A camera looks down through a drone's belly, and its window needs a seat. The glass is a disc 78 mm across and 3 mm thick, on a 1 mm rubber gasket, with 70 mm to stay clear. Heights are from the thrust line: the belly's inner face is at about −116 mm on the centre line and curves up to −112.5 mm at 44 mm to each side; the lens ends at −102 mm. The seat is glued to this curved skin, 425 mm behind the firewall, after the fuselage is closed, so it has to pass a 90 mm hole in the floor above. It carries little more than the glass, in sun and exhaust oil. Output is 120 a year.

One face must be flat for the glass and the other must follow a belly that curves both ways. Printing makes both in one piece without a tool, and 120 a year doesn't pay for one. ASA stands sunlight; paint keeps oil off.

The ring is 88 mm across, so it drops through the 90 mm hole. The seat lies at −111 mm, about as low as the belly's curve allows. It is some 4.5 mm thick on the centre line but under 2 mm at the glass's edge to either side. The glass then ends at −107 mm, 5 mm below the lens.

The recess is 80 mm wide, 1 mm clear round the disc, and 4 mm deep, so gasket and glass finish flush with the rim. It is printed upside down, with the flat rim on the bed and support under the seat.

CAD program (CadQuery, mm):

```python
"""Window ring."""

import math
import cadquery as cq

WALL = 1.2
CABIN = 105  # half width
STERN = 1355
LINES = [
    (0, 78, -68, 64, 38, 34),
    (100, CABIN, -98, 79, 36, 37),
    (200, CABIN, -115, 88, 28, 39),
    (300, CABIN, -117, 91, 19, 40),
    (440, CABIN, -117, 86, 25, 40),
    (610, CABIN, -115, 65, 38, 43),
    (900, 64, -111, 3, 38, 36),
    (1215, 30, -106, -59, 14, 15),
    (STERN, 21, -103, -66, 10, 12),
]
FAIR = 90  # the corners of the lines plan are faired over this length each way
FULLNESS, DRAFT = 0.75, 2.5
CAMERA_Y = 425
WINDOW_D = 70
GLASS_D = 78
GLASS_THICK = 3
WINDOW_RING_D = 88
WINDOW_SEAT_Z = -111


def tan(degrees):
    return math.tan(math.radians(degrees))


def steps(a, b, count):
    return [a + (b - a) * k / count for k in range(count + 1)]


def lines(y, inset=0.0):
    """Half width, keel and the bottom of the flat side at station y, `inset` inside the skin."""

    def plan(at):
        k = min(max(sum(row[0] < at for row in LINES) - 1, 0), len(LINES) - 2)
        a, b = LINES[k], LINES[k + 1]
        return [u + (v - u) * (at - a[0]) / (b[0] - a[0]) for u, v in zip(a[1:], b[1:])]

    spots = steps(-1, 1, 36)
    weights = [1 + math.cos(math.pi * s) for s in spots]
    w, keel, _, _, bilge = (
        sum(v * k for v, k in zip(column, weights)) / sum(weights)
        for column in zip(*(plan(y + FAIR * s) for s in spots))
    )
    return w - inset, keel + inset, keel + bilge


def quarter(y, inset, side=1):
    """Control points (x, z) of the bilge, from the centre seam to the flat side."""
    w, seam, low = lines(y, inset)
    fall = w * tan(DRAFT)
    return [
        (0, seam),
        (side * FULLNESS * w, seam + FULLNESS * fall),
        (side * w, low + FULLNESS * (seam + fall - low)),
        (side * w, low),
    ]


def arch(y, outer, inner):
    """Section of a band across the belly, between two insets."""
    inner_right = quarter(y, inner)
    return (
        cq.Workplane("XZ", origin=(0, y, 0))
        .bezier(quarter(y, outer, -1)[::-1])
        .bezier(quarter(y, outer))
        .lineTo(*inner_right[-1])
        .bezier(inner_right[::-1])
        .bezier(quarter(y, inner, -1))
        .close()
        .val()
    )


BEAM_INSET = WALL + 0.12

belly = cq.Solid.makeLoft([arch(y, BEAM_INSET, 20) for y in steps(CAMERA_Y - 60, CAMERA_Y + 60, 4)])

ring = (
    cq.Workplane("XY", origin=(0, CAMERA_Y, WINDOW_SEAT_Z + GLASS_THICK + 1))
    .circle(WINDOW_RING_D / 2)
    .extrude(-20)
    .faces(">Z")
    .workplane()
    .cboreHole(WINDOW_D, GLASS_D + 2, GLASS_THICK + 1)
)

result = cq.Workplane(obj=belly).intersect(ring)
```
